This core carries the winding of a 370 W, four-pole, three-phase motor for 380 V in star at 50 Hz. It is shrunk into a frame with a 104 mm bore, and the rotor inside it is 62.4 mm across and 72 mm long. Counted from the core's front end, a 4 mm pin stands 2 mm into the frame's bore at 40 mm, at the top, and the core must slide past it from the rear. The winding has 24 coil sides, each of 145 wires of 0.5 mm with a slot liner, wound in through the slot mouths; that is 580 turns a phase. A thousand cores are wanted each year.

Alternating flux calls for thin sheet: 0.5 mm laminations of M400-50A, stamped, stacked to the rotor's 72 mm and interlocked. The outside is 104.1 mm for a 0.1 mm shrink fit, and the 63 mm bore leaves an air gap of 0.3 mm.

At 220 V a phase and 580 turns the flux is about 1.8 mWb a pole. Teeth 3.8 mm wide and a 7.5 mm yoke then both run near 1.7 T, so neither is wasted.

The 24 slots lie between teeth of even width and have about 72 mm² each. The copper takes 28 mm², under 40 %, which leaves room for liner and winding by hand or needle. The mouths are 2.2 mm wide and pass the 0.5 mm wire. A stamped keyway, 4.2 mm wide, runs the whole length so that the core can slide along the pin.

CAD program (CadQuery, mm):

```python
"""Stator core."""

from math import pi, tan
import cadquery as cq

EDGE = 0.5                                  # half of it is the keyway's clearance under the pin's end
FRAME_D = 112
STATOR_D = 104
STATOR_BORE = 63
CORE_L = 72
SLOTS = 24
SLOT_R = (32.5, 44.5)
SLOT_MOUTH = 2.2
TOOTH_W = 3.8
SHRINK = 0.1
PIN_D = 4
PIN_L = 6


def slots(count, radii, tooth):
    """A lamination's slots between teeth of even width."""
    half = lambda r: r * tan(pi / count) - tooth / 2
    inner, outer = radii
    slot = (
        cq.Workplane("XY")
        .polyline([(inner, -half(inner)), (outer, -half(outer)), (outer, half(outer)), (inner, half(inner))])
        .close()
        .extrude(CORE_L)
        .edges("|Z and >X")
        .fillet(round(half(outer) * 0.64, 1))
    )
    return cq.Workplane("XY").polarArray(0, 180 / count, 360, count).eachpoint(slot.val())


core = (
    cq.Workplane("XY")
    .circle((STATOR_D + SHRINK) / 2)
    .circle(STATOR_BORE / 2)
    .extrude(CORE_L)
    .cut(slots(SLOTS, SLOT_R, TOOTH_W))
    .polarArray(STATOR_BORE / 2, 180 / SLOTS, 360, SLOTS)
    .rect(4, SLOT_MOUTH)
    .cutBlind(CORE_L)
    # a stamped keyway, which slides along the frame's pin
    .moveTo(0, FRAME_D / 2)
    .rect(PIN_D + 0.2, 2 * PIN_L + EDGE)
    .cutBlind(CORE_L)
)

result = core
```
